Under a robot's medicine cabinet stands a low welded frame on four legs, and at the front and at the rear one member joins the left leg to the right one near their feet. The legs are 30 mm square stainless tubes, 114 mm high with their end pads and 406 mm apart between centre lines; the member's own centre line lies 17.5 mm above the feet, and the robot's deck lies 1 mm below them. A person who shoves the cabinet sideways can put 100 N on each pair of legs at their tops. The frame is wiped with disinfectant every day and isn't painted; we need 400 of these members a year.

Daily disinfectant on bare metal calls for stainless 304, the same as the legs, so that it can be TIG welded to them and passivated.

I take 25 × 25 × 1.5 mm square tube, sawn square to 406 − 30 = 376 mm. It is 5 mm narrower than the legs, which leaves a 2.5 mm step on each side for the weld. Its underside is 6 mm above the deck.

The shove gives 100 × 114 = 11,400 N mm. If the bar took all of it, shared between its two ends, each would see 5,700 N mm. With a section modulus of about 970 mm³, rounded corners included, that is under 6 N/mm², so strength doesn't set the size.

The legs close both ends. A 3.5 mm hole in the middle of one wall lets hot gas out while the last seam is welded. It faces down, where wiping water doesn't run in.

The model, in CadQuery:

```python
"""Cross bar. It is drawn along z, with the origin at its middle; in the frame it lies level from leg to leg, with its +x side down."""

import cadquery as cq

CASTER_X = 203
TUBE = 30
TUBE_R = 3
TIE_L = 2 * CASTER_X - TUBE
LEG_WALL, BAR = 1.5, 25
VENT_HOLE = 3.5


def square_tube(size, wall, length):
    outer = cq.Workplane("XY").box(size, size, length).edges("|Z").fillet(TUBE_R)
    inner = (
        cq.Workplane("XY")
        .box(size - 2 * wall, size - 2 * wall, length)
        .edges("|Z")
        .fillet(TUBE_R - wall)
    )
    return outer.cut(inner)


length = TIE_L

bar = square_tube(BAR, LEG_WALL, length)
vent = cq.Workplane("YZ").circle(VENT_HOLE / 2).extrude(BAR)

result = bar.cut(vent)
```
